The camera looks up at a part on a nozzle of a rotating star. Its body holds the optics in line.

Positions are (out, up): out from the star's axis, up from the plane of the nozzle tips. The nozzle's tip is at (39, 0) and its top leans 23° inward. Along its line below the tip come a 43 x 30 mm lighting hood, seated at 14.5 mm, its lower outward edge chamfered 1.7 mm, with M2 threads 18.5 and 12.6 mm off centre; a 9.4 x 14 x 1 mm beam splitter at 23 mm; and a light module at 31.9 mm. The image chip's plate sits at up 44.4, its optical axis upright at out 68.25. A 13 x 14 x 1 mm mirror is available. The lens carrier is 12.4 mm wide and must shift 1.4 mm each way, then lock by two M2.5 screws, at (71.8, 8.7) and (71.8, 21.9) in mid-travel.

M2 screws hold the other pieces: the chip's plate at out 57 on the body's middle and at out 75, 6.5 mm behind it; the light module 6 mm inward of the nozzle's line and 6 mm in front, and 9 mm outward and 6 mm behind; a back cover at (76.1, 41.4), (65, 41.4), (38.7, -26.2) and (76.1, 7); and a light shield on the outer face, at up 2 and 32.

The support is a vertical pad at out 53.5, with M3 threads at up 19.5 and 36.4, 14.2 mm each side. Circuit boards pass below a line from (30, -36) to (80, -57). 800 yearly.

The splitter stands at 45° and sends the image 22 mm outward, square to the nozzle. There the mirror turns it up the chip's axis. All these seats must keep their angles to one another, so the body is one piece of 6061, black against stray light.

The pocket for the light path is milled from the back in one set-up, leaving a 2.5 mm wall in front. Both mirrors rest on surfaces of that pocket. Its upright part is 12.5 mm wide and guides the lens carrier with 0.1 mm of play. Two slots, 5.6 mm long, let the carrier shift by its 1.4 mm each way before it is clamped.

The body is 21 mm wide. It widens to 34 mm at the foot, 5.8 mm thick, to reach the M3 threads, and to 30 mm at a 1.5 mm plate for the hood. A 7 mm bore admits the lower light. The front also has shallow recesses. The second set-up cuts the outline's other half, and tumbling breaks the edges.

The M2 hole for the chip's plate at out 75 lies 6.5 mm in front of the body's middle, not behind it as the brief has it. Behind, it would run into the back cover's hole at (76.1, 41.4), with their axes 1.1 mm apart, and the screws could meet. The plate's designer is asked to move the plate's hole to match, from 6.5 mm behind the middle to 6.5 mm in front. The inside corner beside the hood has a radius of 1.5 mm: at 2.6 mm it would reach under the hood's chamfered edge and lift it by 0.1 mm.

The part in FreeCAD (millimetres):

```python
"""Camera body. x is out and y is up, from the brief's datum; z points to the front from the body's middle."""

import math
import FreeCAD as App
import Part
from FreeCAD import Vector

TILT = 23  # the star's axis from the vertical, and half the angle of the nozzles' cone
TIP_R = 39  # circle of the nozzle tips
SIN, COS = math.sin(math.radians(TILT)), math.cos(math.radians(TILT))
X, Y, Z = Vector(1, 0, 0), Vector(0, 1, 0), Vector(0, 0, 1)


def from_cone(n, s):
    """(u, h) of a point given from the nozzle that faces the camera."""
    return TIP_R + n * COS - s * SIN, s * COS + n * SIN


def spot(frame, *point):
    return tuple(frame.multVec(Vector(*point)))


def way(frame, direction):
    return frame.Rotation.multVec(direction)


PITCH = {1.6: 0.35, 2: 0.4, 2.5: 0.45, 3: 0.5, 4: 0.7, 6: 1}
CLEAR = {1.6: 1.8, 2: 2.2, 2.5: 2.7, 3: 3.4, 4: 4.5}
RUN_OUT = 3  # pitches drilled below a blind thread
POINT = 0.5 / math.tan(math.radians(59))  # a drill's point, in diameters


def along(direction, points):
    return [(Vector(*p), direction) for p in points]


def up(z, points):
    return along(Z, [(*p, z) for p in points])


def core_of(d, depth, kind, blind):
    """Diameter and depth of the drill that goes first."""
    if kind == "tap":
        return d - PITCH[d], depth + RUN_OUT * PITCH[d] * blind
    return d, depth


def drill(spots, d, depth, kind="drill", blind=False):
    """The tools that cut a group of holes. A blind hole ends in the drill's point."""
    core, deep = core_of(d, depth, kind, blind)
    r, lead = d / 2, 0.3
    step = [(core / 2, depth), (core / 2, deep)] if deep > depth else []
    tip = deep + POINT * core * blind
    profile = [(0, -lead), (r, -lead), (r, depth), *step, (0, tip), (0, -lead)]
    section = Part.Face(Part.makePolygon([Vector(x, 0, z) for x, z in profile]))
    tool = section.revolve(Vector(0, 0, 0), Z, 360)
    return [tool.transformed(App.Placement(at, App.Rotation(Z, into)).toMatrix()) for at, into in spots]


def outline(corners):
    """A face through (x, y) or (x, y, corner radius)."""
    pieces = []  # start, end and arc of each corner
    for before, here, after in zip([corners[-1], *corners], corners, [*corners[1:], corners[0]]):
        corner = Vector(here[0], here[1], 0)
        if len(here) == 2:
            pieces.append((corner, corner, None))
            continue
        radius = here[2]
        back = (Vector(before[0], before[1], 0) - corner).normalize()
        ahead = (Vector(after[0], after[1], 0) - corner).normalize()
        half = back.getAngle(ahead) / 2
        start = corner + back * (radius / math.tan(half))
        end = corner + ahead * (radius / math.tan(half))
        middle = corner + (back + ahead).normalize() * (radius / math.sin(half) - radius)
        pieces.append((start, end, Part.Arc(start, middle, end).toShape()))
    edges = []
    for (start, end, arc), following in zip(pieces, [*pieces[1:], pieces[0]]):
        if arc:
            edges.append(arc)
        edges.append(Part.LineSegment(end, following[0]).toShape())
    return Part.Face(Part.Wire(edges))


def rectangle(x0, x1, y0, y1, *radius):
    return [(x0, y0, *radius), (x1, y0, *radius), (x1, y1, *radius), (x0, y1, *radius)]


def raise_from(face, z0, z1):
    """Extrudes a face in x and y from z0 to z1."""
    return face.translated(Vector(0, 0, z0)).extrude(Vector(0, 0, z1 - z0))


def disc(x, y, d):
    return Part.Face(Part.Wire([Part.Circle(Vector(x, y, 0), Z, d / 2).toShape()]))


PAD_U = 53.5
CAMERA_SCREWS = [(y, h) for y in (-14.2, 14.2) for h in (19.5, 36.4)]
CAMERA_W, CAMERA_WALL, CAMERA_TOP, CAMERA_RIGHT, FOOT_U, FOOT_W, FOOT_LOW = 10.5, 2.5, 44.4, 77.8, 59.3, 17, 16
HOOD_N = 21.5
HOOD_W = 15
HOOD_LOW = -14.5
HOOD_PLATE = -16
COAX_S = -31.9
MIRROR_S, LENS_U, LIGHT_WAY, MIRROR_T = -23, 68.25, (62, 74.5), 1
FOLD_ANGLE = 45 - TILT / 2  # the second mirror from the beam between the two
FOLD_N = (LENS_U - TIP_R + MIRROR_S * SIN) / COS
ON_NOZZLE = App.Placement(Vector(TIP_R, 0, 0), App.Rotation(Z, TILT))  # in the camera's frame: x is n, y is s
FIRST_MIRROR = ON_NOZZLE * App.Placement(Vector(0, MIRROR_S, 0), App.Rotation(Z, -45))
SECOND_MIRROR = ON_NOZZLE * App.Placement(Vector(FOLD_N, MIRROR_S, 0), App.Rotation(Z, FOLD_ANGLE))
FOLD_WALL = -2.7  # the outer face behind the second mirror
HOOD_SIDE, BEAM_ROOF, CORNER = HOOD_N + 0.2, -18.4, 2.6
HOOD_CORNER = 1.5  # stays clear of the hood's chamfered edge


def behind_mirror(u, depth):
    """The point at u of a plane that lies parallel to the second mirror."""
    u0, h0, z = spot(SECOND_MIRROR, 0, depth, 0)
    return u, h0 + (u - u0) * math.tan(math.radians(TILT + FOLD_ANGLE))


CAMERA_NOSE = [behind_mirror(CAMERA_RIGHT, FOLD_WALL), spot(SECOND_MIRROR, -12.05, FOLD_WALL, 0)[:2], from_cone(-8, COAX_S), from_cone(-14, -27)]
CAMERA_BODY = [(PAD_U, CAMERA_TOP), (CAMERA_RIGHT, CAMERA_TOP), *CAMERA_NOSE,
               (*from_cone(-12.8, -23), CORNER), from_cone(-16.5, -21.8), (*from_cone(-16.5, HOOD_PLATE), CORNER), from_cone(-HOOD_N, HOOD_PLATE), from_cone(-HOOD_N, HOOD_LOW),
               (*from_cone(HOOD_SIDE, HOOD_LOW), HOOD_CORNER), from_cone(HOOD_SIDE, -0.5), (57.5, FOOT_LOW, CORNER), (PAD_U, FOOT_LOW)]
CAMERA_FOOT = rectangle(PAD_U, FOOT_U, FOOT_LOW, CAMERA_TOP)
CAMERA_PLATE = [from_cone(n, s) for n, s in rectangle(-HOOD_N, HOOD_N, HOOD_PLATE, HOOD_LOW)]
LIGHT_PATH = [from_cone(-6, -12), (*spot(FIRST_MIRROR, -7.5, -MIRROR_T, 0)[:2], CORNER), (*spot(FIRST_MIRROR, 6.8, -MIRROR_T, 0)[:2], CORNER), (*spot(SECOND_MIRROR, -8.4, -MIRROR_T, 0)[:2], CORNER),
              (*behind_mirror(LIGHT_WAY[1], -MIRROR_T), CORNER), (LIGHT_WAY[1], 38.5, CORNER), (LIGHT_WAY[0], 38.5, CORNER), (LIGHT_WAY[0], 4.6, CORNER), from_cone(23, -14.5), from_cone(21.5, BEAM_ROOF),
              from_cone(6, BEAM_ROOF), from_cone(6, -12)]
IMAGER_HOLE = 9
LENS_SCREWS, LENS_SLOT = [(71.8, 8.7), (71.8, 21.9)], 5.6  # 1.4 each way for focusing
FLANK_GROOVE, FLANK_SPOT = rectangle(FOOT_U, 62.5, 15, 39.6, 1.55), (68.9, 14.7, 6.5)  # beside the foot's screws; u, h, across
FLANK_SCALLOPS = [[(73, -8.6, 2.1), (56.4, -17.8, 2.6), (58.6, -23.2, 2.6), (69, -28.5, 2.1)], [(32, -26.3, 2.1), (41.8, -24.3, 2.6), (44.4, -28.3, 2.6), (43.2, -38, 2.1)]]
GROOVE_DEPTH, SPOT_DEPTH, SCALLOP_DEPTH = 1.5, 0.4, 1.2
HOOD_SCREWS = [(n, z) for n in (-18.5, 18.5) for z in (-12.6, 12.6)]
CAN_BASE_SCREWS = [(57, 0), (75, 6.5)]  # u and z; the second lies in front, clear of the first back screw
BACK_SCREWS = [(76.1, 41.4), (65, 41.4), from_cone(-10.5, -24), (76.1, 7)]
SHIELD_SCREWS = [(2, 0), (32, 0)]  # h and z
COAX_SCREWS = [(-6, 6), (9, -6)]  # n and z
NOZZLE_UP = way(ON_NOZZLE, Y)
CAMERA_HOLES = {
    "foot": (along(-X, [(FOOT_U, h, -y) for y, h in CAMERA_SCREWS]), CLEAR[3], FOOT_U - PAD_U),
    "hood screws": (along(NOZZLE_UP, [(*from_cone(n, HOOD_PLATE), z) for n, z in HOOD_SCREWS]), CLEAR[2], HOOD_LOW - HOOD_PLATE),
    "imager": (along(-Y, [(LENS_U, CAMERA_TOP, 0)]), IMAGER_HOLE, 6),
    "base screws": (along(-Y, [(u, CAMERA_TOP, z) for u, z in CAN_BASE_SCREWS]), 2, 3.7, "tap", True),
    "back screws": (up(-CAMERA_W, BACK_SCREWS), 2, 4, "tap", True),
    "shield screws": (along(-X, [(CAMERA_RIGHT, h, z) for h, z in SHIELD_SCREWS]), 2, CAMERA_RIGHT - LIGHT_WAY[1], "tap"),
    "coaxial light": (along(NOZZLE_UP, [(*from_cone(0, COAX_S), 0)]), 7, 11.2),
    "light screws": (along(NOZZLE_UP, [(*from_cone(n, COAX_S), z) for n, z in COAX_SCREWS[:1]]), 2, 3.2, "tap", True),
    "light screw": (along(NOZZLE_UP, [(*from_cone(n, COAX_S), z) for n, z in COAX_SCREWS[1:]]), 2, 3.7, "tap"),
    "mirror screw": (along(way(SECOND_MIRROR, Y), [spot(SECOND_MIRROR, -4.6, FOLD_WALL, 5)]), 2, 1.8, "tap"),
}


def lens_slots():
    r = CLEAR[2.5] / 2
    half = LENS_SLOT / 2 - r
    slots = []
    for x, y in LENS_SCREWS:
        a, b = Vector(x + r, y + half, 0), Vector(x - r, y + half, 0)
        c, d = Vector(x - r, y - half, 0), Vector(x + r, y - half, 0)
        slots.append(Part.Face(Part.Wire([
            Part.Arc(a, Vector(x, y + half + r, 0), b).toShape(),
            Part.LineSegment(b, c).toShape(),
            Part.Arc(c, Vector(x, y - half - r, 0), d).toShape(),
            Part.LineSegment(d, a).toShape(),
        ])))
    return slots


def flank_recesses():
    return [(outline(FLANK_GROOVE), GROOVE_DEPTH), (disc(*FLANK_SPOT), SPOT_DEPTH), *[(outline(corners), SCALLOP_DEPTH) for corners in FLANK_SCALLOPS]]


body = raise_from(outline(CAMERA_BODY), -CAMERA_W, CAMERA_W)
body = body.fuse(raise_from(outline(CAMERA_FOOT), -FOOT_W, FOOT_W)).removeSplitter()
body = body.fuse(raise_from(outline(CAMERA_PLATE), -HOOD_W, HOOD_W)).removeSplitter()
body = body.cut(raise_from(outline(LIGHT_PATH), -FOOT_W, CAMERA_W - CAMERA_WALL))
for slot in lens_slots():
    body = body.cut(raise_from(slot, 0, CAMERA_W))
for recess, depth in flank_recesses():
    body = body.cut(raise_from(recess, CAMERA_W - depth, CAMERA_W))
for holes in CAMERA_HOLES.values():
    for tool in drill(*holes):
        body = body.cut(tool)

result = body.removeSplitter()
Part.show(result)
```
